Two identical studs stand on a dosing pump's mounting plate and hold its guard. A rocker turns on one of them.

Distances are along the stud, from the plate's front face.
- An M3 × 12 screw comes from behind through 6 mm of plate.
- The guard's inner face lies at 19. The guard is 2 mm thick and held by an M3 × 6 screw from the front.
- The rocker is phosphor bronze, has a greased bore of 6.02 mm and occupies 6 to 18.8. It must turn freely but not wander along the stud by more than about 0.4 mm.
- The rocker presses across the stud with up to 50 N, at 12 mm from the plate, and swings 16° once for each dose.
- Xylene and mountant may reach it.
- 500 studs a year.

A plain turned pin with a collar does this job. Stainless 303 cuts freely, stands the solvent and runs well in a greased rocker; it is passivated after turning.

The collar is 12 mm in diameter and 5.8 mm long. It gives a broad foot on the plate and stops the rocker on that side with 0.2 mm of play. The journal is 5.98 mm and ends at 19 mm, so the guard is the stop on the other side, also with 0.2 mm. No circlip or washer is needed.

Both ends are tapped M3. The rear thread is 8 mm deep and the front one 6 mm, which leaves 5 mm of solid metal between them. The rear thread runs on past the collar, so the weakest section is hollow. Counted as a cantilever, without help from the guard, it carries 50 N × 6.2 mm = 310 N mm. Over 19.7 mm³ that is 16 MPa.

The model, in build123d:

```python
"""Pump stud."""

import math
from dataclasses import dataclass
from build123d import *

UP = (0, 0, 1)
DOWN = (0, 0, -1)
CUT = Mode.SUBTRACT
HERE = Location()


def frame(origin, z_dir, x_dir=None):
    return Location(Plane(origin=origin, x_dir=x_dir, z_dir=z_dir))


SHEET = 2
PARTITION_X = 391
PUMP_PLATE = 4
PUMP_PLATE_X = (PARTITION_X - PUMP_PLATE, PARTITION_X)
ROCKER_X = (375, 381)
STUD_D = 6
STUD_PLAY = 0.2
PUMP_GUARD_X = 366


def outline(corners):
    """A polygon; a third number rounds its corner."""
    with BuildSketch() as sketch:
        Polygon(*(c[:2] for c in corners), align=None)
        for u, v, radius in (c for c in corners if len(c) > 2 and c[2]):
            fillet(sketch.vertices().sort_by_distance((u, v))[0], radius)
    return sketch.sketch


def turned(profile, mode=Mode.ADD, at=HERE):
    """A profile of (diameter, z) revolved about Z."""
    section = at * Location(Plane.XZ) * outline([(d / 2, *rest) for d, *rest in profile])
    revolve(section, build_axis(at), mode=mode)


def build_axis(at):
    return Axis(at.position, (at * Pos(UP)).position - at.position)


PITCH = {2.5: 0.45, 3: 0.5, 4: 0.7, 5: 0.8, 6: 1, 8: 1.25}
CLEARANCE = {2.5: 2.9, 2.9: 3.4, 3: 3.4, 4: 4.5, 5: 5.5, 6: 6.6}
CLINCH = {3: (4.2, 6.3, 1.5), 4: (5.4, 7.9, 2)}  # shank, body and height of the nut


@dataclass
class Screws:
    """Like screws. heads: where they bear; way: where the driver comes from; grip: what they pass before the thread."""
    kind: str
    d: float
    length: float
    way: tuple
    heads: list
    grip: float = 0

    @property
    def name(self):
        return f"{self.kind} screw {'' if self.kind == 'Tapping' else 'M'}{self.d:g}x{self.length:g}"

    @property
    def places(self):
        return [frame(head, self.way) for head in self.heads]

    def moved(self, *places):
        way = (places[0] * Pos(self.way)).position - places[0].position
        return Screws(self.kind, self.d, self.length, tuple(way), [tuple((p * Pos(h)).position) for p in places for h in self.heads], self.grip)

    def cut(self, profile):
        with BuildPart() as tool:
            turned([(0, profile[0][1]), *profile, (0, profile[-1][1])])
        add([place * tool.part.solid() for place in self.places], mode=CUT)

    def clear(self, counterbore=0):
        """Clearance holes through the grip, countersunk or counterbored for the head."""
        hole, head = CLEARANCE[self.d], 2.24 * self.d
        if self.kind == "Sunk":
            self.cut([(head, 0), (hole, (hole - head) / 2), (hole, -self.grip)])
        elif counterbore:
            self.cut([(2 * self.d + 0.5, counterbore), (2 * self.d + 0.5, 0), (hole, 0), (hole, -self.grip)])
        else:
            self.cut([(hole, 0.2), (hole, -self.grip)])

    def tap(self, depth=None):
        """Tapped holes: so deep, or blind with room for the tap past the screw's tip."""
        end = self.grip + depth if depth else self.length + math.ceil(4 * PITCH[self.d])
        self.cut([(self.d, -self.grip), (self.d, -end)])

    def clinch(self, t=SHEET):
        """Holes for the clinch nuts that carry the thread in thin sheet."""
        shank = CLINCH[self.d][0]
        self.cut([(shank, -self.grip), (shank, -self.grip - t)])

    def threads(self, depth):
        """The tapped holes that a bought unit has for these screws."""
        return [{"male": False, "d": self.d, "pitch": PITCH[self.d], "from": list(Vector(h) - Vector(self.way) * self.grip),
                 "to": list(Vector(h) - Vector(self.way) * (self.grip + depth))} for h in self.heads]


STUD_L = PUMP_PLATE_X[0] - PUMP_GUARD_X - SHEET
PUMP_STUD_SCREW = Screws("Cap", 3, 12, DOWN, [(0, 0, -PUMP_PLATE - SHEET)], PUMP_PLATE + SHEET)
PUMP_GUARD_FACE_SCREW = Screws("Pan", 3, 6, UP, [(0, 0, STUD_L + SHEET)], SHEET)

with BuildPart() as stud_:
    d, c, shoulder = STUD_D - 0.02, 0.3, PUMP_PLATE_X[0] - ROCKER_X[1] - STUD_PLAY
    turned([(0, 0), (12 - 2 * c, 0), (12, c), (12, shoulder), (d, shoulder), (d, STUD_L - c), (d - 2 * c, STUD_L), (0, STUD_L)])
    PUMP_STUD_SCREW.tap()
    PUMP_GUARD_FACE_SCREW.tap()

result = stud_.part
```
